The top end of a hydraulic cylinder pushes a scissor lift's upper arms by way of a 60 mm pin held in a pair of these, one on each side of the cylinder's eye, with 65 mm between them. Each pair is fixed to a cross tube of 159 mm diameter, whose axis lies 191 mm from the pin's; each piece takes 55 kN, in a direction that swings from about 52° to 131° off the line to the tube. A keeper plate on one of each pair needs two M8 threads 36 mm from the pin axis toward the tube and 48 mm apart, a deck beam passes 90 mm from the pin axis when the lift is down, the pin holes can't be reached for machining once the frame is welded, and 120 are needed a year.

Since the force swings right across the line to the tube, the lug must resist bending as well as thrust. A 25 mm plate tapers from a 62 mm radius round the pin to 100 mm round the tube. With 55 kN square to it, the section beside the tube sees about 50 MPa, and the pin presses with 37 MPa. The 62 mm ear also clears the deck beam by 28 mm.

The plate rings the whole tube, so the weld can run all round. Its hole must slide along the tube, which is rolled to within 1% and so can measure 160.6 mm; a hole only 1.2 mm larger than the nominal 159 would then be 0.4 mm too small. So it's 2.2 mm larger, 161.2 mm, and clears the thickest tube by 0.6 mm. The lug is pushed against the tube on the pin's side to be welded. That leaves a gap on the far side, of 2.2 mm on a tube of 159 and 3.8 mm on the thinnest, of 157.4, and there the weld's leg is made larger by the gap.

The pin hole is bored to 60.2 mm in the single plate, and a mandrel lines up the lugs for welding. Both of a pair have the keeper's threads, so one S355 blank, laser-cut, serves all four places.

The model, in FreeCAD:

```python
"""Upper cylinder lug."""

import math
import FreeCAD as App
import Part
from FreeCAD import Vector

PIN_D = 60
LUG_BORE = PIN_D + 0.2  # lugs are bored before they are welded, on a mandrel that keeps those of one axis in line to 0.2
KEEPER_X = 22
KEEPER_W = 28
KEEPER_HOLES = [(KEEPER_X + KEEPER_W / 2, y) for y in (-24, 24)]
LUG_T = 25
TORQUE_TUBE = dict(d=159, wall=12)
UPPER_TUBE = (1600, 0)
RING_PLAY = 2.2  # of the cylinder lugs on their tubes, which may be rolled 1.6 over size
UPPER_EYE = (1420, -63)


def pierce(plate, d, points):
    """Round holes through the lug plate."""
    return plate.cut([Part.makeCylinder(d / 2, LUG_T + 2, Vector(x, y, -1)) for x, y in points])


def belted(*rounds):
    """The outline drawn tight round circles (x, y, radius), counter-clockwise; radius 0 is a corner."""
    ways = [math.atan2(b[1] - a[1], b[0] - a[0]) - math.acos((a[2] - b[2]) / math.dist(a[:2], b[:2])) for a, b in zip(rounds, rounds[1:] + rounds[:1])]
    on = lambda c, way: Vector(c[0] + c[2] * math.cos(way), c[1] + c[2] * math.sin(way), 0)
    edges = []
    for k, c in enumerate(rounds):
        if c[2]:
            edges.append(Part.Arc(on(c, ways[k - 1]), on(c, ways[k - 1] + (ways[k] - ways[k - 1]) % math.tau / 2), on(c, ways[k])).toShape())
        edges.append(Part.LineSegment(on(c, ways[k]), on(rounds[(k + 1) % len(rounds)], ways[k])).toShape())
    return Part.Face(Part.Wire(edges))


reach = math.dist(UPPER_EYE, UPPER_TUBE)
ring = 100
ear = 62

lug = belted((0, 0, ear), (reach, 0, ring)).extrude(Vector(0, 0, LUG_T))
lug = pierce(lug, LUG_BORE, [(0, 0)])
lug = pierce(lug, TORQUE_TUBE["d"] + RING_PLAY, [(reach + RING_PLAY / 2 - 0.05, 0)])
lug = pierce(lug, 8, KEEPER_HOLES)

result = lug
Part.show(result)
```
